- Fixed anchor for the outer end of a hairspring in a pressure gauge's movement.
- Base: a steel plate, 1.2 mm thick, with a 2 mm hole. The part stands on the plate's front face, and the plate's back can be reached during assembly.
- Spring: strip 0.05 mm thick and 0.8 mm wide, lying 6.2 to 7 mm in front of the plate. Its outer tail is straight, 4.4 mm long, and passes 8.5 mm from the pointer's axis.
- The hole's centre is opposite the tail's middle, 0.175 mm further from the axis.
- The next coil runs 6.7 mm from the axis and must never touch.
- Load: 0.08 N·mm of spring torque (estimate) / 8.5 mm = 0.01 N. The anchor must not turn or work loose on a shaking pipe.
- -40 to +60 °C, dry.
- Yearly need: 40,000.

With a load of only 0.01 N, position matters more than strength: the strip must be held straight, at its own height, clear of the next coil.

- **Grip:** the front end has a slit across its middle, 0.4 mm wide and 1.6 mm deep, into which the strip drops. The outer half is then bent in by 0.35 mm and closes on the strip over its 0.8 mm width. The inner half stays straight and sets the tail's 8.5 mm.
- **Tip:** 2 mm across, which leaves 1.2 mm to the next coil. At the body's 3 mm it would be 0.7 mm.
- **Body:** 3 mm across, a shoulder 0.5 mm wide round the hole that stands the stud square. The whole reaches 7 mm above the plate, level with the strip's front edge.
- **Foot:** 2 mm through the plate, staked behind to 2.6 mm. It is staked with the slit held in line with the tail, and cannot shake loose like a thread.

It is headed from stainless 304 wire, a ductile grade that takes staking and pinching, and then slotted.

The model, in FreeCAD:

```python
"""Spring stud, with its slit front end at Z = 0. Z runs back to the plate, whose front face is at Z = 7; Y points away from the pointer's axis."""

import math

import FreeCAD as App
import Part
from FreeCAD import Vector

SOCKET_Z = 33.3  # this, HAIR_Z and CARRIER_Z are depths behind the gauge's front; the stud takes only their difference, 7
PLATE_T = 1.2
STAKE_H = 0.4
HAIR_T = 0.05
HAIR_Z = 26.3
SLIT_W, SLIT_DEPTH, SLIT_GRIP = 0.4, 1.6, 0.8  # pinched shut on the hairspring's outer tail
COLLET_D = 6  # here only the size of the box that cuts the slit
STUD_D = 3
STUD_END_D = 2
STUD_TIP_L = 2
STUD_STAKE_D = 2.6
CARRIER_Z = SOCKET_Z
STUD_STEPS = [(STUD_END_D, STUD_TIP_L), (STUD_D, CARRIER_Z - HAIR_Z - STUD_TIP_L), (STUD_END_D, PLATE_T), (STUD_STAKE_D, STAKE_H)]


def stepped(steps):
    """Cylinders stacked along Z."""
    cylinders = []
    z = 0
    for diameter, length in steps:
        cylinders.append(Part.makeCylinder(diameter / 2, length, Vector(0, 0, z)))
        z += length
    return cylinders[0].multiFuse(cylinders[1:]).removeSplitter()


def pinched(piece, radius, x):
    """The piece with a slit across its end, from x outward, whose outer lip is bent in onto the hairspring."""
    shut = SLIT_W - HAIR_T
    chord_x = x + SLIT_W
    chord_y = math.sqrt(radius**2 - chord_x**2)
    angle = math.degrees(math.acos(chord_x / radius))
    up = Vector(0, 0, 1)
    lip = Part.Wire([
        Part.makeCircle(radius, Vector(0, 0, 0), up, 360 - angle, 360),
        Part.makeCircle(radius, Vector(0, 0, 0), up, 0, angle),
        Part.makeLine(Vector(chord_x, chord_y, 0), Vector(chord_x, -chord_y, 0)),
    ])
    slit = Part.makeBox(COLLET_D, COLLET_D, SLIT_DEPTH, Vector(x, -COLLET_D / 2, 0))
    bent = Part.makeLoft([
        lip.translated(Vector(0, 0, SLIT_DEPTH)),
        lip.translated(Vector(-shut, 0, SLIT_GRIP)),
        lip.translated(Vector(-shut, 0, 0)),
    ], True, True)
    return piece.cut(slit).fuse(bent).removeSplitter()


stud = pinched(stepped(STUD_STEPS), STUD_END_D / 2, -SLIT_W / 2)
result = stud.rotated(Vector(0, 0, 0), Vector(0, 0, 1), 90)
Part.show(result)
```
